A floor robot's two side brushes each turn through a greased 64:1 train with two equal idlers, 400,000 a year in all, on fixed 2 mm pins that stand 15 mm from each other and from the common axis of motor and brush. Heights from the case's underside are 4.1 to 11.5 mm between the lower idler's thrust faces and 7.6 to 15.0 mm for the upper one; the motor's 12-tooth, module 0.5 acetal pinion (shift +0.3) spans 11.7 to 16.1 mm, and the nylon output gear, 48 teeth of module 0.5 (shift −0.3), spans 4.3 to 7.3 mm. Walls leave a radius of 12.9 mm, and a blocked brush puts 0.05 N m on the lower idler.

Three equal 4:1 stages make 64:1, so one acetal moulding can serve both pins: a 48-tooth wheel above a 12-tooth pinion, both module 0.5.

The pinion is 4 mm long and the wheel 3 mm wide. With the pins' seats 3.5 mm apart in height, the upper pinion spans 7.8 to 11.8 mm and covers the lower wheel at 8.3 to 11.3 mm. The 7 mm total leaves 0.2 mm at each thrust face.

The tightest spot is the lower pinion: 0.05 N m at 3 mm radius is 17 N, and 17/(3 x 0.5 x 0.3) = 38 MPa. That is acceptable for acetal in a short jam. Motor pinion and idlers run acetal on acetal, which I accept under grease for the sake of one part.

The wheel has a 2 mm web, the bore is 2.12 mm, and the pin gate sits in the web's 0.5 mm recess, on the side away from the pinion, with its stub below the rim's face. The lower wheel's top at 11.3 mm passes under the upper wheel at 11.8 mm, and when each idler floats 0.2 mm toward the other only 0.1 mm is left, so a stub on the rim would rub.

The model, in CadQuery:

```python
"""Side gear. z = 0 is the pinion's lower end, 4.3 mm (lower idler) or 7.8 mm (upper idler) above the case's underside."""

from math import acos, cos, degrees, pi, radians, sin, tan
import cadquery as cq

GEAR_PIN_D = 2
GEAR_PLAY = 0.12
SHIFT, BACKLASH = 0.3, 0.16  # in modules; pinions are shifted out, wheels in
SIDE_STAGES = ((0.5, 12, 48),) * 3  # 64 to 1


def polar(r, angle):
    return (r * cos(radians(angle)), r * sin(radians(angle)))


def teeth(module, count, shift, z0, z1):
    """An involute spur gear of 20 degrees, with a tooth on +x."""
    pitch, pressure = module * count / 2, radians(20)
    base, root, tip = pitch * cos(pressure), pitch - module * (1.25 - shift), pitch + module * (0.95 + shift)

    def half(r):
        at = acos(min(base / r, 1))
        return degrees((pi / 2 + 2 * shift * tan(pressure) - BACKLASH / 2) / count + tan(pressure) - pressure - tan(at) + at)

    middle = pitch + module * shift
    outline = cq.Workplane("XY", origin=(0, 0, z0)).moveTo(*polar(root, -half(root)))
    for k in range(count):
        a = 360 * k / count
        if k:
            outline = outline.lineTo(*polar(root, a - half(root)))
        outline = (
            outline.threePointArc(polar(middle, a - half(middle)), polar(tip, a - half(tip)))
            .lineTo(*polar(tip, a + half(tip)))
            .threePointArc(polar(middle, a + half(middle)), polar(root, a + half(root)))
        )
    return outline.close().extrude(z1 - z0)


def turned(*points):
    """A body of revolution from a profile (radius, height)."""
    return cq.Workplane("XZ").polyline(points).close().revolve(360, (0, 0, 0), (0, 1, 0))


def dished_wheel(stage, z0, z1, hub_r, web=2):
    """A toothed rim on a web in the middle."""
    module, _, count = stage
    wheel = teeth(module, count, -SHIFT, z0, z1)
    rim_r, deep = module * (count / 2 - 1.6) - 2, (z1 - z0 - web) / 2
    for face, way in ((z0, 1), (z1, -1)):
        floor = face + way * deep
        wheel = wheel.cut(turned((hub_r, face), (rim_r, face), (rim_r - 0.3, floor), (hub_r + 0.3, floor)))
    return wheel


def cluster(driven, driving, wheel_z, pinion_z):
    """A wheel and the next stage's pinion in one moulding; it turns on a steel pin."""
    ends = (*wheel_z, *pinion_z)
    z0, z1 = min(ends), max(ends)
    module, count, _ = driving
    r, lead = (GEAR_PIN_D + GEAR_PLAY) / 2, 0.3
    return (
        dished_wheel(driven, *wheel_z, module * (count / 2 + 1.5))
        .union(teeth(module, count, SHIFT, *pinion_z))
        .cut(turned((0, z0), (r + lead, z0), (r, z0 + lead), (r, z1), (0, z1)))
    )


result = cluster(*SIDE_STAGES[:2], (4, 7), (0, 4))
```
